Twelve coils, one on each tooth, drive a ten-pole servo motor; four in series form a phase that carries 8.3 A continuously and must link at least 81 mWb, from 0.82 mWb a pole at a winding factor of 0.933, without much excess, since voltage rises with it. Measured from the tooth's centre line, the core's end faces (60 mm apart) and the shaft axis, the insulated tooth offers flat sides at 5.1 mm, end saddles 4.4 mm high with 1.3 mm edges, and cheeks at radii 39.4 and 52.0 mm. The next tooth stands at 30°, and a 2.4 mm needle must still pass between finished coils. Both ends are soldered into a board 1.6 mm thick that lies 9.8 mm above the rear end face. Yearly need: 240,000.

The flux asks for 81 / (0.82 x 0.933) = 106 turns a phase, or 26.5 a coil; 28 give a margin of about 6%. Enamelled copper wire of 1.2 mm carries 8.3 / 1.13 = 7.3 A/mm². It is laid turn by turn on the tooth and then varnished.

The first layer has nine places at 1.4 mm pitch and fills the room between the cheeks. The next two have eight, and the last uses only the five outer places, because the slot widens outward. The four layers build up 5 mm and leave a lane of over 4 mm to the next coil.

The wire stays straight in the slot and moves to its next place in the end turns. With whole turns, both leads come out at the rear, one on each side of the tooth, and stand 1.5 mm through the board for soldering.

The model, in CadQuery:

```python
"""Coil. X runs from the shaft axis out along the tooth; z = 0 lies midway between the core's end faces, and +Z points to the rear."""

import cadquery as cq
from math import cos, radians, sin

SHEET_T = 0.5
SHEETS = 120
STACK_L = SHEETS * SHEET_T
TOOTH_W = 9.6
LINER = 0.25
LINER_PLAY = 0.05
SADDLE_H = 4.4
SADDLE_R = 1.3
OUTER_CHEEK = (24, 9.8)
WIRE_D, ENAMEL, WIRE_PITCH, LAYER_PITCH, TURNS, FIRST_WIRE = 1.2, 0.015, 1.4, 1.25, 28, 40.1
LAYERS = [(0, 8), (8, 1), (1, 8), (8, 4)]  # first and last place of each layer, counted from the tooth's tip
BOARD_T, WIRE_PROUD = 1.6, 1.5
WOUND_Y = TOOTH_W / 2 + LINER_PLAY + LINER


def coil_corners():
    """The wire's way round a tooth that lies along X: (corner, bend radius), from the start lead to the end lead."""
    sides = []
    for layer, (first, last) in enumerate(LAYERS):
        step = 1 if last > first else -1
        sides += [(place, layer) for place in range(first, last + step, step) for _ in "ab"][bool(layer):]
    sides = sides[:2 * TURNS]
    off = lambda layer: (layer + 0.5) * LAYER_PITCH
    at = lambda n, z: cq.Vector(FIRST_WIRE + sides[n][0] * WIRE_PITCH, (-1) ** n * (WOUND_Y + off(sides[n][1])), z)
    lead = STACK_L / 2 + OUTER_CHEEK[1] + BOARD_T + WIRE_PROUD
    corners = [(at(0, lead), 0)]
    for n in range(len(sides) - 1):
        z = -(-1) ** n * (STACK_L / 2 + SADDLE_H + off(sides[n + 1][1]))
        corners += [(at(m, z), SADDLE_R + off(sides[m][1])) for m in (n, n + 1)]
    return corners + [(at(len(sides) - 1, lead), 0)]


def coil_bends():
    """Each bend's start, corner and end. The wire moves on to its next place in the two bends of an end turn, half in each."""
    corners, bends = coil_corners(), []
    for (before, _), (corner, radius), (after, _) in zip(corners, corners[1:], corners[2:]):
        ends = [corner + cq.Vector(0, way.y, way.z).normalized() * radius + cq.Vector(way.x / 2, 0, 0) for way in (before - corner, after - corner)]
        bends.append((ends[0], corner, ends[1], radius))
    return bends


start, end, ease = coil_corners()[0][0], coil_corners()[-1][0], 0.12
edges = []
here = start
for first, corner, last, radius in coil_bends():
    down, across = (cq.Vector(0, way.y, way.z).normalized() for way in (corner - first, last - corner))
    shift = cq.Vector((last.x - first.x) / radians(90), 0, 0)
    if shift.Length < 0.01:
        edges += [cq.Edge.makeLine(here, first), cq.Edge.makeTangentArc(first, down, last)]
        here = last
        continue
    # a quarter turn of a helix, eased into both straights
    turn = [ease / radius, *map(radians, (25, 45, 65)), radians(90) - ease / radius]
    points = [first + (down * sin(a) + across * (1 - cos(a))) * radius + shift * a for a in turn]
    ways = [((down * cos(a) + across * sin(a)) * radius + shift).normalized() for a in turn]
    bend_start, bend_end = first - down * ease, last + across * ease
    edges += [
        cq.Edge.makeLine(here, bend_start),
        cq.Edge.makeSpline([bend_start, *points, bend_end], tangents=[down, *ways, across], scale=False),
    ]
    here = bend_end
edges.append(cq.Edge.makeLine(here, end))
wire = cq.Wire.assembleEdges(edges)

coil = (
    cq.Workplane("XY", origin=start.toTuple())
    .circle(WIRE_D / 2 + ENAMEL)
    .sweep(wire, transition="transformed")
)

result = coil
```
